Needed: 100 holders a year for the foot of a plastic liquid tank on a moving robot. The tank is 300 mm wide, 142 mm deep and 314 mm high, weighs up to 200 N full, and its faces may bulge 1.5 mm; it is lifted out upward for cleaning. Taking the middle of the tank's foot as datum, with y forward, the holder is fixed for good to a flat steel plate that reaches from y = −12 to 152. Screw heads of 10.5 mm stand on that plate at x = ±170, and a hook's foot 84 mm wide begins at y = 77. The hook reaches over the tank and down behind it, keeps it from tipping, and is unscrewed before the tank is lifted out. The robot climbs 25 degree ramps, and spilt disinfectant must not collect.

On the ramp the full tank's weight acts 157 × tan 25° = 73 mm behind the middle of its foot, past the foot's edge at 71 mm, so it leans back on the tray's rear wall. Propped at that wall's top, 42.5 mm above its foot, it presses on the floor (157 − 42.5) × tan 25° = 53 mm behind the middle, still inside the foot. At rest the tray alone would hold it, but a jolt on the ramp could tip it out. The hook holds it upright. The tray only has to keep it from sliding, so a shallow one is enough: DC01 sheet of 1.5 mm, laser-cut and folded up on four sides. DC01 folds tightly and spot-welds well, but it rusts, so once the tray is welded to its plate, the seam between them is sealed all round and both are painted: paint alone doesn't reach between the sheets.

Inside it measures 305 × 147 mm. That leaves 2.5 mm all round the tank, more than its bulge. Outside, the front wall ends at 75 mm, just behind the hook's foot.

The walls are 44 mm high. On the ramp the tank leans on one long wall with 200 × sin 25° = 85 N. Even if all of it acts at the top edge, the metal left between the lowest row of slots sees about 70 MPa.

Four staggered rows of 24 × 4.5 mm slots lighten the walls and let the tank's foot dry. The corners are left open at the folds, which spares corner welds and lets spills run out at floor level. The side walls run on 72 mm forward as sloping wings.

The part in build123d (millimetres):

```python
"""Basket. Four staggered rows of slots run round it; its side walls go on forward as sloping wings.

x and y start from the middle of the tank's foot, z from the underside of the floor, 1.5 mm below that foot.
"""

from build123d import *

BASKET, BASKET_T, BASKET_H, BASKET_WING = (308, 150), 1.5, 44, 72
BASKET_SLOT, BASKET_PITCH, BASKET_ROWS = (24, 4.5), 37, [(11, 5), (20, 4), (29, 4), (38, 3)]  # each row's height, and its slots in a side wall


def outline(plane, points):
    """A polygon; a third number rounds that corner."""
    with BuildSketch(plane) as shape:
        Polygon(*[p[:2] for p in points], align=None)
        for x, y, r in (p for p in points if len(p) > 2):
            fillet(shape.vertices().sort_by_distance((x, y, 0))[0], r)
    return shape.sketch


def folded(plane, line, t, r):
    """The section of a bent sheet that lies to the left of the line, with inside radius r."""
    ways = [(Vector(*b) - Vector(*a)).normalized() for a, b in zip(line, line[1:])]
    near, far = [], []
    for p, a, b in zip(line, [ways[0], *ways], [*ways, ways[-1]]):
        shift, turn = Vector(-a.Y - b.Y, a.X + b.X) * (t / (1 + a.dot(b))), a.cross(b).Z
        radii = ((), ()) if abs(turn) < 1e-6 else ((r + t,), (r,)) if turn > 0 else ((r,), (r + t,))
        near.append((*p, *radii[0]))
        far.append((p[0] + shift.X, p[1] + shift.Y, *radii[1]))
    return outline(plane, near + far[::-1])


def channel(plane, half, bottom, top, t, r):
    """The section of a U, by its outside."""
    return folded(plane, [(-half, top), (-half, bottom), (half, bottom), (half, top)], t, r)


def open_box(size, height, t):
    """Four walls folded up from a floor, with relieved corners."""
    with BuildPart() as box:
        extrude(channel(Plane.XZ, size[0] / 2, 0, height, t, t), size[1] / 2 - 3 * t, both=True)
        extrude(channel(Plane.YZ, size[1] / 2, 0, height, t, t), size[0] / 2 - 3 * t, both=True)
    return box.part


front, low = BASKET[1] / 2, 4 * BASKET_T
wing = [(0, low), (front + BASKET_WING, low, 1), (front + BASKET_WING, low + 4, 3), (front, BASKET_H, 10), (0, BASKET_H)]
with BuildPart() as basket:
    add(open_box(BASKET, BASKET_H, BASKET_T))
    with BuildSketch(Plane.XZ):
        for row, (z, _) in enumerate(BASKET_ROWS):
            with Locations((0, z)), GridLocations(BASKET_PITCH, 0, 8 - row % 2, 1):
                SlotOverall(*BASKET_SLOT)
    extrude(amount=front, both=True, mode=Mode.SUBTRACT)
    for s in (-1, 1):
        side = Plane.YZ.offset(s * BASKET[0] / 2)
        extrude(outline(side, wing), -s * BASKET_T)
        with BuildSketch(side):
            with Locations(*[((k + row % 2 / 2 - 1.5) * BASKET_PITCH, z) for row, (z, count) in enumerate(BASKET_ROWS) for k in range(count)]):
                SlotOverall(*BASKET_SLOT)
        extrude(amount=-s * BASKET_T, mode=Mode.SUBTRACT)

result = basket.part
```
